Rodless air cylinders move the two shuttles of a filter press. This bracket holds a cylinder end to the deck and carries the sensor that reports the end of travel. Two stand on the deck; a third hangs below it. Datum: deck face and cylinder axis, in mm.

- Cylinder: axis 13.5 from the deck, M10x1 neck 16 long behind a 16 diameter shoulder, nut 16 across flats and 5 thick.
- Sled on the cylinder: 30 wide, from 1 to 26 off the deck; screw heads on it reach 29. It stops 10 from the bracket.
- Sensor: M5x0.5, facing the sled's end, with a lock nut 8 across flats.
- Deck: 4 thick, M4 clearance holes 19 each side of the axis.
- A waste tray's runner, 50 wide, rests on the standing pair at 32.5, with M4 threads above the deck's holes.

The cylinder pushes with 32 N. Spills reach the bracket. 120 a year.

The same block serves in all three places, standing or hanging. It is sawn from 6061-T6 flat bar to 50 x 10 x 32.5 mm, drilled and tapped in a jig, tumbled and anodised.

The thickness follows from the cylinder's neck: 10 mm of bracket and 5 mm of nut use 15 of its 16 mm. The height puts the tray runner 3.5 mm above the screw heads on the sled.

Two 4.5 mm holes run through the full height. On the deck, one pair of long M4 screws then clamps deck, bracket and runner together. Below the deck the same holes take screws and nuts.

The sensor's thread is 12 mm to the side of the axis and 9.5 mm further from the deck. There its whole face looks at the sled, and its lock nut clears the cylinder's nut.

The load is small: 32 N x 13.5 mm = 430 N mm, or 0.6 MPa across the foot.

The part in build123d (millimetres):

```python
"""Drive bracket."""

from build123d import *

UP = (0, 0, 1)
REAR = (0, 1, 0)
CUT, BOTH = Mode.SUBTRACT, (1, -1)
CLEAR = {2.5: 2.9, 3: 3.4, 4: 4.5, 6: 6.6, 8: 9, 10: 10.2, 14: 14.2, 16: 16.3}
DRIVE_Z = 13.5
BRACKET_W, BRACKET_T, BRACKET_H, BRACKET_SCREW, SENSOR_X, SENSOR_Z = 50, 10, 32.5, 19, 12, 9.5


def at(point, way=UP, x=None):
    """A place whose z axis points along way."""
    return Plane(point, x_dir=x, z_dir=way).location


def on(points, z, way=UP):
    return [at((x, y, z), way) for x, y in points]


def block(x, y, z, mode=Mode.ADD):
    """A box between limits; a single number is a size about the origin."""
    spans = [s if isinstance(s, tuple) else (-s / 2, s / 2) for s in (x, y, z)]
    with Locations(tuple(sum(s) / 2 for s in spans)):
        Box(*(abs(b - a) for a, b in spans), mode=mode)


def rounds(steps, start=0, places=(Location(),), mode=Mode.ADD):
    """Cylinders end to end along z, each (diameter, length)."""
    for d, length in steps:
        with Locations(*[p * Pos(0, 0, start + length / 2) for p in places]):
            Cylinder(d / 2, length, mode=mode)
        start += length


def drill(places, d, depth):
    rounds([(d, depth)], -depth, places, CUT)


with BuildPart() as p:
    block(BRACKET_W, BRACKET_T, (0, BRACKET_H))
    drill(on([(s * BRACKET_SCREW, 0) for s in BOTH], BRACKET_H), CLEAR[4], BRACKET_H)
    drill([at((0, BRACKET_T / 2, DRIVE_Z), REAR)], CLEAR[10], BRACKET_T)
    drill([at((SENSOR_X, BRACKET_T / 2, DRIVE_Z + SENSOR_Z), REAR)], 5, BRACKET_T)

result = p.part
```
